A spaceman toy wears an air hose on its back, from head to body. It is only decoration, but children will hook their fingers behind it.
- Enter two round holes of 6.1 mm that run fore and aft through bosses of the shells. Datum: the lower hole's centre at its boss's inner face. The upper hole's inner face lies 31.7 mm higher and 7.6 mm further back.
- The outer skin lies 3 mm behind the lower inner face and 3.9 mm behind the upper one.
- Inside the body 4.7 mm is free in front of the datum.
- Stay within 25 mm behind the datum.
- Withstand a 70 N pull backwards at the middle without coming out.
- 200,000 a year, indoors.

The pull decides how it is held. Each end takes 35 N, and a soft plug would simply slip out of its hole. So each end is a 6 mm peg that reaches 4.4 mm past the boss, with a 1.8 mm cross hole for a 2 mm steel pin that bears on the boss's inner face. The pin would have to shear two strips of the peg, each about 5.7 x 2.4 mm: 35 / 27 = 1.3 MPa. That is to be tested in the chosen grade.

TPE yields under a hand and can't break into sharp pieces. The hose is solid, 7.4 mm thick, bent to a 21.1 mm radius, with thirteen ribs 9.4 mm across. It stands 20.3 mm behind the datum.

The mould parts in the plane of the bend. Ribs and cross holes then come free without slides, and the gate hides at the lower peg's tip.

The model, in CadQuery:

```python
"""Back hose. The origin is the toy's own: the brief's datum lies at (0, 48, 40.8), y points back and z up."""

import math
import cadquery as cq

HEAD_ROWS = [  # y, half width, bottom, top, fullness below, fullness above
    (-27, 44.2, 64, 129.7, 4, 4.1), (-15, 44.7, 63.7, 130, 4, 4), (6, 45.4, 63.3, 127.5, 4.1, 3.6), (22, 44.2, 63.6, 125.5, 4.2, 3.5),
    (38, 41.5, 64.2, 123.5, 4.3, 3.6), (51, 38.5, 65.5, 121.5, 4.3, 3.9), (58, 33.5, 70, 117, 3.8, 3.6), (61.5, 24, 78, 110, 3, 3), (63, 10, 88, 100, 2.4, 2.4)]
BODY_ROW = (7.2, 70, 29, 51, 4.5, 6.5)  # at x = 0: bottom, top, widest height, back; fullness at the back below and above
LEAN = math.tan(math.radians(1.2))  # the skin falls away from the seam, for draft
HOSE_AT, HOSE_BEND, HOSE_R, HOSE_RIB_R, HOSE_RIBS = (42.5, 60), 21.1, 3.7, 4.7, range(-55, 33, 7)
HOSE_PEG_Z, HOSE_SEAT_Y, HOSE_PEG, HOSE_TAIL, HOSE_PIN_L = (72.5, 40.8), (55.6, 48), 6, 4.4, 12  # in head and body, a pin crosses the peg in front of its seat
PIN_D = 2


def eased(rows, count):
    """Rows at even steps, on curves that pass through the given ones and never overshoot them."""
    steps = [math.hypot(b[0] - a[0], max(abs(v - u) for u, v in zip(a[1:], b[1:]))) for a, b in zip(rows, rows[1:])]
    rates = [[(v - u) / h for u, v in zip(a, b)] for a, b, h in zip(rows, rows[1:], steps)]
    slopes = [rates[0], *([2 * p * q / (p + q) if p * q > 0 else 0 for p, q in zip(a, b)] for a, b in zip(rates, rates[1:])), rates[-1]]
    run, out = [sum(steps[:i]) for i in range(len(steps) + 1)], []
    for s in (i * run[-1] / (count - 1) for i in range(count)):
        k = min(sum(r <= s for r in run), len(steps)) - 1
        t, h = (s - run[k]) / steps[k], steps[k]
        out.append([(1 + 2 * t) * (1 - t) ** 2 * a + t * (1 - t) ** 2 * h * p + t * t * (3 - 2 * t) * b + t * t * (t - 1) * h * q
                    for a, b, p, q in zip(rows[k], rows[k + 1], slopes[k], slopes[k + 1])])
    return out


def polar(r, degrees):
    return r * math.cos(math.radians(degrees)), r * math.sin(math.radians(degrees))


def squircle(degrees, n):
    """A point of the unit outline that is a circle at n = 2 and grows squarer with n."""
    c, s = polar(1, degrees)
    return polar((abs(c) ** n + abs(s) ** n) ** (-1 / n), degrees)


def head_skin():
    """The head's outer body."""
    wires = []
    for y, half, low, high, n_low, n_high in eased(HEAD_ROWS, 18):
        ring = [squircle(a, n_high if 0 < a < 180 else n_low) for a in range(-90, 270, 10)]
        points = [cq.Vector(half * c, y, (high + low) / 2 + (high - low) / 2 * s) for c, s in ring]
        curve = cq.Edge.makeSpline(points, periodic=True, parameters=list(range(len(points) + 1)))
        wires.append(cq.Wire.assembleEdges([curve]))
    return cq.Solid.makeLoft(wires)


def body_skin():
    """A slice of the body's rear at x = 0, where the hose enters. It runs on past its seam."""
    low, high, mid, depth, n_low, n_high = BODY_ROW
    points = []
    for a in range(-100, 101, 10):
        c, s = squircle(max(-90, min(90, a)), n_high if a > 0 else n_low)
        y = depth * c - 6 * (abs(a) > 90)
        points.append((y, mid + s * ((high - mid if a > 0 else mid - low) - LEAN * y)))
    return cq.Workplane("YZ").spline(points, parameters=list(range(len(points)))).close().extrude(5, both=True).val()


def on_skin(skin, z):
    """Point and outward normal where a ray from behind, at height z, first meets a skin."""
    ray = cq.Edge.makeLine(cq.Vector(0, 90, z), cq.Vector(0, 0, z))
    hit = max(ray.intersect(skin).Vertices(), key=lambda v: v.Y)
    face = min(skin.Faces(), key=lambda f: f.distance(hit))
    return hit.Center(), face.normalAt(hit.Center())


def hose_ends():
    """Where the hose's two pegs enter the head and the body, and the skin's normal there."""
    return [on_skin(skin, z) for skin, z in zip((head_skin(), body_skin()), HOSE_PEG_Z)]


def along(degrees):
    """The plane across the hose at an angle of its bend."""
    y, z = polar(HOSE_BEND, degrees)
    return cq.Plane(origin=(0, HOSE_AT[0] + y, HOSE_AT[1] + z), xDir=(1, 0, 0), normal=(0, *polar(1, degrees + 90)))


hose = cq.Workplane(along(-80)).circle(HOSE_R).revolve(132, (0, -HOSE_BEND), (1, -HOSE_BEND))
for degrees in HOSE_RIBS:
    rib = cq.Workplane(along(degrees)).circle(HOSE_RIB_R).extrude(1.4 / 2, both=True).edges("%CIRCLE").fillet(0.5)
    hose = hose.union(rib)

ends = hose_ends()
for point, normal in ends:
    hose = hose.cut(cq.Workplane(cq.Plane(origin=point + normal * 0.05, normal=normal * -1)).circle(18 / 2).extrude(12))

for (point, _), seat, z in zip(ends, HOSE_SEAT_Y, HOSE_PEG_Z):  # pegs, each with a tight hole for its pin
    root, tip = point.y + 2, seat - HOSE_TAIL
    peg = (
        cq.Workplane("XZ", origin=(0, root, z))
        .circle(HOSE_PEG / 2)
        .extrude(root - tip)
        .faces("<Y")
        .chamfer(0.6)
    )
    pin = (
        cq.Workplane("YZ", origin=(0, seat - PIN_D / 2, z))
        .circle((PIN_D - 0.2) / 2)
        .extrude(HOSE_PIN_L / 2, both=True)
    )
    hose = hose.union(peg).cut(pin)

result = hose
```
